- Keeps a carriage from turning on its round column, while it slides 70 mm in height.
- Datum: column axis, at the carriage's mid-height; sizes in mm.
- Column: 39.96 diameter, chromed steel, keyway 10 wide with its floor 15.5 from the axis. At the lowest setting its full width ends 27 below the datum.
- Carriage: 40 bore, 60 long, keyway 9.97 wide and 22.1 from the axis. A seat in it, 6 high and centred 15 below the datum, reaches 26 from the axis.
- An M8 screw at datum height presses on the part's back to lock the carriage. It mustn't mark the column.
- A screw head, 7 across, on the column's keyway floor ends the upward travel. Its lowest point is then 10.5 above the datum.
- Heading within 0.2°. A hand may twist the carriage with 43 N m.
- Copper dust, oiled weekly.
- 60 a year.

Sliding on chromed steel, and taking the clamp screw's tip in place of the column, calls for a softer metal that doesn't seize. I mill the key from CuSn12 bronze.

It is 9.95 mm wide, which leaves 0.05 mm of play in the column and 0.02 mm in the carriage. Half of that is 0.035 mm. A twist also pushes the carriage sideways by half of the bore's 0.04 mm play, which makes 0.035 + 0.02 = 0.055 mm at a radius of 19.4 mm, or 0.16°. A key 9.93 mm wide would leave 0.075 mm, or 0.22°, and miss the 0.2° by 0.02°.

It is 36 mm long, from 24 mm below the datum to 12 mm above, so it stays 3 mm clear of the keyway's lower end. With 43 N m at a radius of 19.4 mm, 2.2 kN acts on the smaller flank, in the carriage, which the 6 mm seat interrupts: 2.6 × 30 = 78 mm², or 28 MPa.

A lug 5.8 mm high on the back enters the carriage's seat, so the key travels along. Once the column is in the bore, the lug can't come out, and no screw is needed. A 1.5 mm deep hollow in the top end beds the stop screw's round head.

The part in OpenSCAD (millimetres):

```openscad
// Column key. Origin on the column's axis, at the carriage's mid-height. The carriage takes it along by its lug. The clamp screw presses it on the keyway's floor.

$fn = 96;

COLUMN_D = 40;
KEYWAY_W = 10;
KEYWAY_DEPTH = 4.5;
KEY_X = [COLUMN_D / 2 - KEYWAY_DEPTH, 22];  // from the column's axis
KEY_Z = [-24, 12];  // from the carriage's mid-height
KEY_W = KEYWAY_W - 0.05;  // with the bore's play, the carriage keeps its heading within 0.2 degrees
KEY_ROOM = 0.1;  // behind the key, and at each end of its lug
KEY_LUG_X = 24.5;
KEY_LUG_Z = -15;
KEY_SEAT_W = 6;
KEY_SCOOP_D = 8;  // it beds the head of the stop screw
KEY_SCOOP = 1.5;
eps = 0.01;

function across(width) = [-width / 2, width / 2];

// A box between two values on each axis.
module block(x, y, z) {
    translate([x[0], y[0], z[0]])
        cube([x[1] - x[0], y[1] - y[0], z[1] - z[0]]);
}

module key() {
    difference() {
        union() {
            block(KEY_X, across(KEY_W), KEY_Z);
            translate([0, 0, KEY_LUG_Z])
                block([KEY_X[1] - eps, KEY_LUG_X], across(KEY_W), across(KEY_SEAT_W - 2 * KEY_ROOM));
        }
        translate([KEY_X[0] - eps, 0, KEY_Z[1] - KEY_SCOOP + KEY_SCOOP_D / 2])
            rotate([0, 90, 0])
                cylinder(d = KEY_SCOOP_D, h = KEY_X[1] - KEY_X[0] + 2 * eps);
    }
}

key();
```
